A stainless propeller shaft runs in seawater beside aluminium housings. This small part corrodes in their place and is renewed by the owner.

- It sits on the M8 end of the shaft, between the propeller's plastic hub and a 16 mm washer with a lock nut.
- The thread gives 17 mm behind the hub; washer and nut need 10.8 mm.
- The recess around it is 26 mm across.
- It must touch the metal parts, and pass the nut's clamping force to the hub. Thrust doesn't go through it.
- Changed with one spanner.
- 20,000 a year, plus spares.

Zinc is less noble than both stainless steel and aluminium in seawater, and it die-casts easily, so a plain cast ring does the job.

Washer and nut leave 6.2 mm of thread. The ring takes 5 mm, and about 1 mm of thread still shows beyond the nut. At 22 mm across it stands 2 mm clear of the recess all round, so water reaches its rim and it can be picked out. That makes about 11 g of zinc.

The bore is 8.4 mm and slips over the thread. Bore and rim have 3 degrees of draft, so the ring drops out of the die. The washer presses on its face and carries the current to nut and shaft. The housings are reached only through the shaft's oiled rear bush, so their protection has to be tested.

The weak spot is that the nut clamps through metal that wastes away. The lock nut stays on its thread, but the ring has to be checked each season.

CAD program (OpenSCAD, mm):

```openscad
// Anode.

$fn = 96;

anode = [22, 5];
bore = 8.4;
draft = 3;
eps = 0.01;

// A boss or hole that is d across at its start and narrows by the draft toward its end.
// It runs past both ends by extra, along the same slope.
module peg(d, length, draft = 0, extra = 0) {
    translate([0, 0, -extra])
        cylinder(
            h = length + 2 * extra,
            r1 = d / 2 + extra * tan(draft),
            r2 = d / 2 - (length + extra) * tan(draft)
        );
}

difference() {
    peg(anode[0], anode[1], draft);
    peg(bore, anode[1], -draft, eps);
}
```
